Small rubber rollers in the rim of an omni wheel each turn on a 6 mm pin in two ball bearings. This part lies on the pin between the bearings.

- Bearings: 6 x 15 x 5 mm, with 56 mm between their inner rings. The inner rings are 8.9 mm across at the shoulder.
- Roller core: its bore is 13 mm at the middle and widens slightly toward the ends. It turns; this part doesn't.
- The pin is pressed in last, from one end, with 0.5 mm chamfers. The force must pass from inner ring to inner ring, not through the balls.
- The pin must find its way through unseen.
- 5,000 a year.

Only the inner rings may be touched, so the ends are 8.5 mm across, just under the rings' 8.9. The bore is 6.2 mm and the length 56. That section, 26.6 mm², carries about 6 kN before 6061-T6 yields, so the press is set below that.

A plain tube of 8.5 mm would drop over 2 mm in the core's bore, and the pin would hit its end. I therefore leave a collar 12.5 mm across and 12 long in the middle. It lets the spacer sag only about 0.3 mm, which the pin's chamfer picks up. Once the pin is in, the spacer is centred and the collar runs clear of the turning core.

It is turned from half-inch bar, 12.7 mm across, since 12.5 isn't a stock size. The collar is only skimmed to 12.5, and the two ends are turned down, with a short cone up to the collar.

The part in FreeCAD (millimetres):

```python
"""Roller spacer. Takes the pin's pressing force from inner ring to inner ring, past the balls. Its collar centres it in the core."""

import FreeCAD as App
import Part
from FreeCAD import Vector

SMALL_L = 66
SPACER_D, SPACER_BORE, SPACER_COLLAR = 8.5, 6.2, (12.5, 12)  # between the small rollers' inner rings


def mirrored(*corners):
    """The corners, and their images across the x axis."""
    return (*corners, *((x, -y) for x, y in corners[::-1] if y))


def section(*corners):
    """A half section (radius, z), to be revolved about z."""
    points = [Vector(radius, 0, z) for radius, z in corners]
    return Part.Face(Part.makePolygon(points + points[:1]))


BEARINGS = {608: (8, 22, 7), 696: (6, 15, 5), 6001: (12, 28, 8), 6002: (15, 32, 9), 6004: (20, 42, 12), 6005: (25, 47, 12)}
SMALL_FLOOR = SMALL_L / 2 - BEARINGS[696][2]

collar, long = SPACER_COLLAR
profile = section(*mirrored((SPACER_BORE / 2, SMALL_FLOOR), (SPACER_D / 2, SMALL_FLOOR), (SPACER_D / 2, long / 2 + 2), (collar / 2, long / 2)))
spacer = profile.revolve(Vector(0, 0, 0), Vector(0, 0, 1), 360)

result = spacer
Part.show(result)
```
